Design the outer cover of a pool robot, 1,000 a year. It also carries the lid, two latches and the lifting cord. Coordinates are from the robot's centre at floor level: x right, y rear, z up.

- Chassis: M6 threads at (±181, -168, 110) and (±189, 169, 150). It is ABS and shrinks differently from the cover.
- Rollers: axes at y ±170, z 45, 90 mm across; their ends stay accessible.
- Bumpers: on 11 mm chassis bosses through both end walls at x ±125, z 101. Between them a hand reaches in.
- Filter box: 326 wide, y -117 to 11, lifts straight out.
- Lid: on a sloping rim from (y -165, z 237) to (y 57, z 285). It swings down from its rear edge and must find its place.
- Latch brackets: on z 237 and 270.5, M4 screws at x ±43, y -136.5 and 68.5.
- Cable neck: 36 mm, upright at y 115.
- Drive unit: under the cover's rear, within x ±162 and y 9 to 167, up to z 258. Its belt wheels and their screws reach x ±201, up to z 167.
- Pump: its water leaves upward behind the filter box, through slots in the lid at y 20 to 38, and through the rear hand opening.
- Cord: 5 mm, beside the neck, pulls up with 250 N.

Sun and chlorine.

Sun and chlorine point to ASA, moulded with a 3.5 mm wall. The parting follows the hem, wheel arches and hand openings. The outer walls have 2 degrees of draft, and the faces where the mould halves shut on each other round the lid opening lean 3.5 degrees.

The chassis screws lie 500 mm apart on the diagonal. Their holes are 7.8 mm for M6, which leaves 0.9 mm all round for the difference in shrinkage. Deep counterbores of about 22 mm bring the heads down to the chassis.

A lip 2.8 mm wide and 4 mm high locates the lid. Before the lid reaches it, two hollow pins of 12 mm catch it. They lean forward, along the arc on which the lid swings down.

The cable neck stands in a well with its floor at z 270. The cord passes through that floor in a 13 mm boss, its knot underneath. The 250 N shears about 139 mm² of wall round the boss, which is 1.8 MPa. Bending counts for more: taken as a whole plate of 79 by 57 mm, held at its edges and loaded in the middle, the floor sees 3 × 250 / (2π × 3.5²) × 1.35 × ln(2 × 57 / (π × 6.3)) = 23 MPa, about half of ASA's yield strength. That sum leaves out the neck's hole, which weakens the floor, and the two walls close to the boss, which stiffen it.

The model, in build123d:

```python
"""Shell."""

import math
from functools import cache
from build123d import *

SIDES = (-1, 1)
DRAFT, RIB_DRAFT, SHUT_OFF, SEAM = 1, 0.5, 3.5, 37  # a face on which the halves of a mould shut leans by SHUT_OFF
BLEND, ROOT_R = 1.5, 0.8  # inside corners of the mouldings: between walls, and at ribs and seats
ON_TOP, UNDER = (0, 0, 1), (0, 0, -1)
SHELL_WALL, SHELL_DRAFT, SHELL_EDGE = 3.5, 2, 2
SKIRT_X, SKIRT_Z = 209, 14
ARCH = [(109, SKIRT_Z), (118, 55), (133, 80), (160, 90)]  # wheel arch (y, z): a line, then an arc through three points
HEM_Z = ARCH[-1][1]
FRONT_Y, REAR_Y = -195.5, 192.5  # at the hem
NOSE_Z, PEAK, TAIL_Z = 118, (106, 205), 178  # the shoulder rises from the nose to its peak and falls to the tail
CREASE_X, CREASE_Z = 106, 162
FLARE_X, SIDE_FOOT, PEAK_X, TAIL_X = 131, (178, -132), 184, 174
RIM_FRONT, RIM_SIDE, RIM_REAR = (-165.5, 237), (171, -105, 251), (57, 285)
TOP_FRONT, TOP_REAR = (-148, 283.5), (140, 298.5)  # lid and rear deck lie in one plane
BLOCK_X, BLOCK_Z = 120, 243
WELL_X, WELL_Y, WELL_Z = 40, 92, 270
CABLE_Y = 115
HAND = [(60, 126.5), (77, 104)]  # hand opening (x, z)
BUMPER_SCREW_X, BUMPER_SCREW_Z = 125, 101
SHELL_SCREWS = [(181, -168, 110), (189, 169, 150)]  # x, y and seat
COUNTERBORE_D, SHELL_HOLE_D = 22, 7.8  # the holes take up what shell and chassis shrink apart over 500 mm
LEDGE_Y, OPENING_Y = -127, 47
SLOT_R = 1  # inside corners under rim and deck, where well and rear pad leave a slot of 2.2
LID_PIN, LID_PIN_D, LID_PIN_H, LID_PIN_LEAD = (75, -135), 12, 28, 3.5  # they find the lid before the latch bears on it
LIP_IN, LIP_W, LIP_H = 4.4, 2.8, 4  # locates the lid
NOTCH_Z = 258
LATCH_PINS = [(-151, 244.5), (54, 278)]
LATCH_PAD, LATCH_PAD_X, LATCH_PAD_Y = 7.5, 52, (-8, 29)  # the shell's pad lies this far under the pin
LATCH_SCREW = (43, 14.5)
NECK_D = 36
CORD = 5
CORD_ANCHOR = (31, 40)  # its hole in the well's floor: radius and angle from the cable


def lean(height, angle=DRAFT):
    return abs(height) * math.tan(math.radians(angle))


def between(a, b, u):
    """The second coordinate of the line from a to b, where the first is u."""
    return a[1] + (b[1] - a[1]) * (u - a[0]) / (b[0] - a[0])


def polar(radius, angle, centre=(0, 0)):
    return centre[0] + radius * math.cos(math.radians(angle)), centre[1] + radius * math.sin(math.radians(angle))


def mirrored(half):
    """A whole outline from its right half."""
    return [*half, *((-u, v) for u, v in reversed(half) if u)]


def rectangle(u0, u1, v0, v1):
    return [(u0, v0), (u1, v0), (u1, v1), (u0, v1)]


def across(a, b):
    """The plane along X through two (y, z) points. It faces up when they run to the rear."""
    return Plane(origin=(0, *a), z_dir=(0, a[1] - b[1], b[0] - a[0]))


def facet(a, b, c):
    """The plane through three corners of the right side, facing out."""
    normal = (Vector(b) - Vector(a)).cross(Vector(c) - Vector(a))
    return Plane(origin=a, z_dir=normal if normal.X > 0 else -normal)


def flank(x, z, angle):
    """A side wall at x and z that leans in by its draft."""
    return Plane(origin=(x, 0, z), z_dir=(1, 0, lean(1, angle)))


def both(*planes):
    flip = lambda v: (-v.X, v.Y, v.Z)
    return [*planes, *(Plane(origin=flip(p.origin), z_dir=flip(p.z_dir)) for p in planes)]


def faceted(planes, inset=0, ends=()):
    """The solid behind all the planes, each moved in by inset."""
    with BuildPart() as solid:
        Box(900, 900, 900)
        for plane in [*(p.offset(-inset) for p in planes), *ends]:
            split(bisect_by=plane, keep=Keep.BOTTOM)
    return solid.part


def outline(points, radius=0, grow=0):
    """A polygon with round corners, grown outward."""
    with BuildSketch() as sketch:
        Polygon(*points, align=None)
        if radius:
            fillet(sketch.vertices(), radius)
        if grow:
            offset(amount=grow, kind=Kind.INTERSECTION)
    return sketch.sketch


def drafted(section, start, end, draft=DRAFT, plane=Plane.XY):
    """The section at start, narrowing by its draft on the way to end, along the plane's normal."""
    face = section.face() if end > start else section.face().mirror(Plane.XZ)
    face = face if face.normal_at().Z > 0 else -face
    reach = Vector(0, 0, abs(end - start))
    solid = Solid.extrude_taper(face, reach, draft) if draft else Solid.extrude(face, reach)
    return solid.moved(plane.location * Pos(0, 0, start) * Rot(0 if end > start else 180, 0, 0))


def peg(at, d, length, way=ON_TOP, draft=RIB_DRAFT):
    """A round boss or hole, d across at its root and narrowing by its draft."""
    plane = Plane(Plane(origin=at, z_dir=way).location * Rot(0, 0, SEAM))
    return Solid.make_cone(d / 2, d / 2 - lean(length, draft), length, plane) if draft else Solid.make_cylinder(d / 2, length, plane)


def blended(hollow, radius, end=0):
    """The hollow, with a blend round its floor, or with end = -1 round its roof."""
    return hollow.fillet(radius, hollow.faces().sort_by(Axis.Z)[end].edges())


def inside_corners(part, where=lambda at: True, least=40, hollow=False):
    """The edges at which the part's faces turn inward by that angle or more, and whose middle lies there. A hollow stands for the walls round it."""
    sides, corners = {}, []
    for face in part.faces():
        for edge in face.edges():
            sides.setdefault(edge, []).append(face)
    for edge, faces in sides.items():
        if len(faces) == 2 and where(edge @ 0.5):
            a, b = (face.normal_at(edge @ 0.5) for face in faces)
            if a.get_angle(b) > least and (a.cross(b).dot(edge % 0.5) > 0) == hollow:
                corners.append(edge)
    return corners


ALONG_Y = Plane(origin=(0, 0, 0), x_dir=(-1, 0, 0), z_dir=(0, 1, 0))  # sketches in (x, z), mirrored in x


def front_y(z):
    return FRONT_Y + lean(z - HEM_Z, SHELL_DRAFT)


def rear_y(z):
    return REAR_Y - lean(z - HEM_Z, SHELL_DRAFT)


NOSE, TAIL, CREASE = (front_y(NOSE_Z), NOSE_Z), (rear_y(TAIL_Z), TAIL_Z), (front_y(CREASE_Z), CREASE_Z)
FOOT_CORNER, PEAK_CORNER = (*SIDE_FOOT, between(NOSE, PEAK, SIDE_FOOT[1])), (PEAK_X, *PEAK)
FRONT, BROW, TOP = across(NOSE, CREASE), across(CREASE, RIM_FRONT), across(TOP_FRONT, TOP_REAR)
BACK, REAR = across(TOP_REAR, TAIL), across(TAIL, (REAR_Y, HEM_Z))
RIM = across(RIM_FRONT, RIM_REAR)
SIDE, CHEEK = facet(FOOT_CORNER, RIM_SIDE, PEAK_CORNER), facet((CREASE_X, *CREASE), FOOT_CORNER, RIM_SIDE)
DECK_CORNER = SIDE.intersect(Axis((0, *TOP_REAR), (1, 0, 0)))
HAUNCH, FLARE = facet(PEAK_CORNER, DECK_CORNER, (TAIL_X, *TAIL)), facet((CREASE_X, *CREASE), FOOT_CORNER, (FLARE_X, *NOSE))
TOWER = [*both(SIDE, CHEEK), BROW]


def level(z, way=ON_TOP):
    return Plane(origin=(0, 0, z), z_dir=way)


def upright(y, way, z=0, draft=0):
    """A cross wall at y that faces the front (-1) or the rear (1)."""
    return Plane(origin=(0, y, z), z_dir=(0, way, lean(1, draft)))


@cache
def shell_form(inset=0):
    """The faceted body, or with an inset the room inside it."""
    hem = level(SKIRT_Z - bool(inset), UNDER)
    with BuildPart() as form:
        add(faceted([*both(flank(SKIRT_X, SKIRT_Z, SHELL_DRAFT)), FRONT, REAR, across(NOSE, PEAK), across(PEAK, TAIL)], inset, [hem]))
        if not inset:
            fillet(form.edges().sort_by(Axis.Z)[-1], SHELL_EDGE)
        add(faceted([*TOWER, *both(HAUNCH), FRONT, TOP, BACK, REAR], inset, [level(HEM_Z, UNDER)]))
        add(faceted([*both(SIDE, FLARE), FRONT, BROW], inset, [level(HEM_Z, UNDER), level(PEAK[1]), upright(0, 1)]))
        add(faceted([*both(flank(BLOCK_X, BLOCK_Z, SHELL_DRAFT)), level(BLOCK_Z), REAR], inset, [level(HEM_Z, UNDER), upright(PEAK[0], -1)]))
        if not inset:
            fillet([e for hollow in (False, True) for e in inside_corners(form.part, lambda at: at.Z > SKIRT_Z + 1, 5, hollow)], SHELL_EDGE)
    return form.part


def pad_plan(y):
    return rectangle(-LATCH_PAD_X, LATCH_PAD_X, y + LATCH_PAD_Y[0], y + LATCH_PAD_Y[1])


def shell_hollows(grow=0):
    """What is sunk into the shell from above: the lid's seat, the cable well, the latch pads and the counterbores."""
    hollows = [faceted([RIM.reverse(), upright(RIM_REAR[0], 1, RIM_REAR[1], -SHELL_DRAFT)], -grow),
               drafted(outline(rectangle(-WELL_X, WELL_X, WELL_Y, REAR_Y + 20), 6, grow), TOP_REAR[1] + 1, WELL_Z - grow)]
    for y, z in LATCH_PINS:
        hollows.append(drafted(outline(pad_plan(y), 2, grow), z + 20, z - LATCH_PAD - grow))
    for x, y, z in SHELL_SCREWS:
        floor = z + SHELL_WALL - grow
        hollows += [peg((s * x, y, z + 45), COUNTERBORE_D + 1 + 2 * grow, z + 45 - floor, UNDER) for s in SIDES]
    return hollows


@cache
def shell_outside():
    seat, *pockets = shell_hollows()
    with BuildPart() as outside:
        add(shell_form())
        add([seat, *(blended(pocket, ROOT_R) for pocket in pockets)], mode=Mode.SUBTRACT)
    return outside.part


def skirt_section(grow=0):
    """The skirt between the wheel arches, in (y, z)."""
    with BuildSketch() as skirt:
        with BuildLine():
            for s in SIDES:
                foot, knee, bend, crown = [(s * y, z) for y, z in ARCH]
                Polyline((0, SKIRT_Z), foot, knee)
                ThreePointArc(knee, bend, crown)
                Polyline(crown, (s * 230, HEM_Z), (s * 230, 330), (0, 330))
        make_face()
        if grow:
            offset(amount=grow, kind=Kind.INTERSECTION)
    return skirt.sketch


def end_cut_outs():
    """The hand opening and the slots for the bumper's bosses, in (x, z), joined under the hem."""
    low = HEM_Z - 1
    with BuildSketch() as cut_outs:
        Polygon(*mirrored([(BUMPER_SCREW_X + 7.5, low - 2), (BUMPER_SCREW_X + 7.5, low), (HAND[1][0] + 1, low), *HAND[::-1]]), align=None)
        for s in SIDES:
            with Locations((s * BUMPER_SCREW_X, BUMPER_SCREW_Z)):
                Circle(6.5)
                Polygon((-7.5, low - BUMPER_SCREW_Z), (7.5, low - BUMPER_SCREW_Z), (6.47, 0.6), (-6.47, 0.6), align=None)
    return cut_outs.sketch


def rim_walls(inset):
    """Walls that stand on the rim, that far in from its edge, and lean out by their draft."""
    walls = []
    for plane in TOWER:
        line = RIM.intersect(plane.offset(-inset))
        out = line.direction.cross(Vector(ON_TOP)).normalized()
        out *= math.copysign(1, out.dot(plane.z_dir))
        rise = out.cross(line.direction)
        walls.append(Plane(origin=line.position, z_dir=out - rise * math.copysign(lean(1), rise.Z)))
    return walls


def lid_opening():
    """The filter box drops through it."""
    (front, front_z), (_, rear_z) = LATCH_PINS
    rear = upright(OPENING_Y, 1, rear_z - LATCH_PAD, -SHUT_OFF)
    with BuildPart() as opening:
        add(faceted([*rim_walls(LIP_IN + LIP_W), RIM.offset(-SHELL_WALL).reverse(), RIM.offset(LIP_H + 1), upright(LEDGE_Y, -1, RIM_FRONT[1], -DRAFT), rear]))
        add(drafted(outline(pad_plan(front), 2, SHELL_WALL), front_z - LATCH_PAD - SHELL_WALL - 1, front_z + 20), mode=Mode.SUBTRACT)
        add(faceted([*both(flank(LATCH_PAD_X + 8, rear_z, -SHUT_OFF)), upright(OPENING_Y - 10, -1, rear_z, -SHUT_OFF), rear, level(rear_z - LATCH_PAD - SHELL_WALL, UNDER), RIM]))
    return opening.part


def lid_pin(side):
    """A hollow spike that leans forward, along the arc on which the lid swings down from its hook."""
    x, y, z = side * LID_PIN[0], LID_PIN[1], between(RIM_FRONT, RIM_REAR, LID_PIN[1])
    outside = [(0, -2, LID_PIN_D + 0.2), (0, 4, LID_PIN_D), (LID_PIN_LEAD, LID_PIN_H, 3), (LID_PIN_LEAD, LID_PIN_H + 1.5, 1)]
    core = [(0, -6, LID_PIN_D - 3.6), (0, 4, LID_PIN_D - 4), (LID_PIN_LEAD - 0.75, LID_PIN_H - 5, 1.8)]
    return [Solid.make_loft([Wire.make_circle(d / 2, Plane((x, y - lead, z + rise))) for lead, rise, d in sections], ruled=True) for sections in (outside, core)]


with BuildPart() as room:
    add(shell_form(SHELL_WALL))
    fillet(inside_corners(room.part, lambda at: at.Z > SKIRT_Z + 1, hollow=True), BLEND)
    add(shell_hollows(SHELL_WALL), mode=Mode.SUBTRACT)
    fillet(inside_corners(room.part, lambda at: at.Z > RIM_SIDE[2] or at.Y < 0 and HEM_Z < at.Z < CREASE_Z, hollow=True), SLOT_R)
with BuildPart() as lip:  # locates the lid
    add(faceted(TOWER, LIP_IN, [RIM.offset(LIP_H), RIM.offset(-1).reverse(), upright(OPENING_Y - 4, 1, RIM_REAR[1], DRAFT)]))
    add(faceted(rim_walls(LIP_IN + LIP_W)), mode=Mode.SUBTRACT)
    add(drafted(outline(rectangle(-LATCH_PAD_X - 6, LATCH_PAD_X + 6, FRONT_Y, 0)), NOTCH_Z, CREASE_Z), mode=Mode.SUBTRACT)
with BuildPart() as shell:
    add(shell_outside())
    add(room.part, mode=Mode.SUBTRACT)
    add(lip.part)
    add(lid_opening(), mode=Mode.SUBTRACT)
    fillet([e for e in inside_corners(shell.part, lambda at: abs(RIM.to_local_coords(at).Z) < 0.01) if e.length > 10], ROOT_R)
    add(drafted(skirt_section(), -2 * SKIRT_X, 2 * SKIRT_X, 0, Plane.YZ), mode=Mode.INTERSECT)
    for end in SIDES:
        add(drafted(end_cut_outs(), end * (REAR_Y - 12), end * (REAR_Y + 8), 0, ALONG_Y), mode=Mode.SUBTRACT)
    add([peg((s * LATCH_SCREW[0], y + LATCH_SCREW[1], z - LATCH_PAD), 4.5, SHELL_WALL, UNDER) for y, z in LATCH_PINS for s in SIDES], mode=Mode.SUBTRACT)
    for pin, core in map(lid_pin, SIDES):
        add(pin)
        add(core, mode=Mode.SUBTRACT)
    add([peg((s * x, y, z), SHELL_HOLE_D, SHELL_WALL) for x, y, z in SHELL_SCREWS for s in SIDES], mode=Mode.SUBTRACT)
    anchor = (*polar(*CORD_ANCHOR, (0, CABLE_Y)), WELL_Z)
    add(peg(anchor, CORD + 8, SHELL_WALL + 2, UNDER, 3))
    add(peg(anchor, CORD + 0.4, SHELL_WALL + 2, UNDER), mode=Mode.SUBTRACT)
    add(peg((0, CABLE_Y, WELL_Z - SHELL_WALL), NECK_D + 2, SHELL_WALL), mode=Mode.SUBTRACT)

result = shell.part
```
